On a gantry robot, the vertical axis hangs in front of the cross axis's carriage. Design the plate that joins them. The datum is the carriage's centre, x across and y up.

Behind, the carriage has M6 threads, 12 mm deep, at x ±35 and ±60, y ±61, and takes 6 mm dowels at x 0, y ±61. The cross axis's body fills the space behind from y -67.5 to 67.5. In front, the vertical axis has two lengthwise slots at x ±41, which take M6 nuts at any height, and takes 6 mm dowels at x 16.5, y ±96. It is mounted after the plate, with its back flat against it. On both neighbours the lower dowel enters a round hole, and the upper one an upright slot 1 mm longer than wide.

The hanging mass is 30 kg, centred 132 mm in front of the carriage. An emergency stop adds 660 N sideways. Keep the width under 146 mm, or the plate strikes the side frames in an overrun. 200 a year, used indoors.

Two bolt patterns must be reached from opposite sides. The carriage screws go in from the front, before the vertical axis covers them. The axis's own screws can only come from behind, so they must lie above and below the cross axis's body.

I put those at y ±85 and ±108. The 11 mm counterbores of the inner rows start at 79.5 mm, 12 mm clear of the body. This makes the plate 240 mm long. It is 140 mm wide, inside the limit.

It is milled from 6061 and 20 mm thick. Both patterns are sunk 10 mm from their own side, so each head lies below the surface and clamps 10 mm of metal.

The emergency stop loads it hardest: 660 × 0.132 = 87 N m, or about 920 N on the four screws of one side, on average 95 mm from the others.

Both pairs of dowel holes are reamed for a press fit, so the pins stay in this plate, and the lower front one carries the vertical axis's weight while it is bolted. The front pins stand out only 5 mm and don't keep the axis from tipping off forward: it must be held against the plate until its screws are tight.

The part in OpenSCAD (millimetres):

```openscad
// Z adapter, between the carriage and the vertical axis. x and y are the brief's; z, which the code calls UP, points forward from the plate's back at 0.

$fn = 96;

wing_screw_x = [-60, -35, 35, 60];
wing_y = 61;
wing_dowel = 6;
rail_y = 41;

DOWEL_PRESS = 0.02;  // the hole that keeps a dowel is reamed so much smaller

width = 140;
length = 240;
thick = 20;
corner = 2;
sink = 10;
rows = [-108, -85, 85, 108];
dowel_x = 16.5;
dowels = [-96, 96];

// M6 screws
clear = 6.6;
counterbore = 11;

LEAD_IN = 0.3;
EDGE = 0.3;
UP = [0, 0, 1];
DOWN = [0, 0, -1];
SIDES = [-1, 1];
eps = 0.01;


module rounded_plate(width, length, thick, corner) {
    linear_extrude(thick, center = true)
        offset(r = corner)
            square([width - 2 * corner, length - 2 * corner], center = true);
}

module blank() {
    translate([0, 0, thick / 2])
        hull() {
            rounded_plate(width, length, thick - 2 * EDGE, corner);
            rounded_plate(width - 2 * EDGE, length - 2 * EDGE, thick, corner - EDGE);
        }
}

// Holes start at z = 0 and go down.
module bore(d, depth) {
    translate([0, 0, -depth])
        cylinder(d = d, h = depth + eps);
}

module chamfered_mouth(d, edge) {
    translate([0, 0, -edge - 0.1])
        cylinder(r1 = d / 2 - 0.1, r2 = d / 2 + edge + eps, h = edge + 0.1 + eps);
}

module reamed(d) {
    bore(d, thick + eps);
    chamfered_mouth(d, LEAD_IN);
}

module counterbored(edge = 0) {
    bore(clear, thick + eps);
    bore(counterbore, sink);
    if (edge > 0)
        chamfered_mouth(counterbore, edge);
}

// Places a hole at each spot, drilled UP or DOWN.
module drill(spots, way) {
    for (spot = spots)
        translate(spot)
            rotate([way == UP ? 180 : 0, 0, 0])
                children();
}


difference() {
    blank();

    // carriage
    drill([for (a = SIDES, x = wing_screw_x) [x, a * wing_y, thick]], DOWN)
        counterbored();

    // dowels
    drill([for (a = SIDES) [0, a * wing_y, 0]], UP)
        reamed(wing_dowel - DOWEL_PRESS);

    // module dowels
    drill([for (y = dowels) [dowel_x, y, thick]], DOWN)
        reamed(6 - DOWEL_PRESS);

    // module
    drill([for (a = SIDES, y = rows) [a * rail_y, y, 0]], UP)
        counterbored(EDGE);
}
```
